The suction room of a vacuum gripper is open at both ends, 92 × 8 mm, and a plastic cover is screwed over each. A seal has to close the opening. It lies in a recess of the cover, 104 × 13 mm with round ends and 1.3 mm deep, and the cover's face then meets the aluminium all round. Suction reaches 90 kPa. Covers come off for service now and then, and 400 seals are needed a year.

The recess fixes the outline; material, thickness and form are left to choose. I take closed-cell EPDM foam, since open cells would let air through. It is soft enough for a plastic cover held by a few screws.

At 2 mm thick it is squeezed to 1.3, by 35%. That takes up small errors in the recess and in the sawn end of the aluminium, and the cover still seats metal to plastic, so nobody can overtighten the foam.

The piece is a full strip, not a ring. It overlaps the opening by 6 mm at the ends and only 2.5 along the sides. A ring that narrow would twist as it is laid in, while a strip stays flat with the cover behind it. A laser cuts it from sheet, so no cutting die has to be paid for. The sheet must be free of neoprene and PVC, which some EPDM foams are blended with: under the laser they give off hydrogen chloride, which is toxic and corrodes the machine.

CAD program (build123d, mm):

```python
"""Gripper gasket. The origin is the middle of the top edge of the gripper body's end, 50 mm above the strip's middle."""

from build123d import *

GRIP_HEIGHT = 58
GRIP_PLENUM = (92, 8)
GRIP_FLOOR = 4
GASKET = 2
GASKET_SIZE = (104, 13)
PLENUM_TOP = GRIP_FLOOR + GRIP_PLENUM[1] - GRIP_HEIGHT
PLENUM_Z = PLENUM_TOP - GRIP_PLENUM[1] / 2


def gasket_sketch():
    with BuildSketch() as gasket:
        with Locations((0, PLENUM_Z)):
            SlotOverall(*GASKET_SIZE)
    return gasket.sketch


with BuildPart() as gasket:
    extrude(gasket_sketch(), GASKET)

result = gasket.part
```
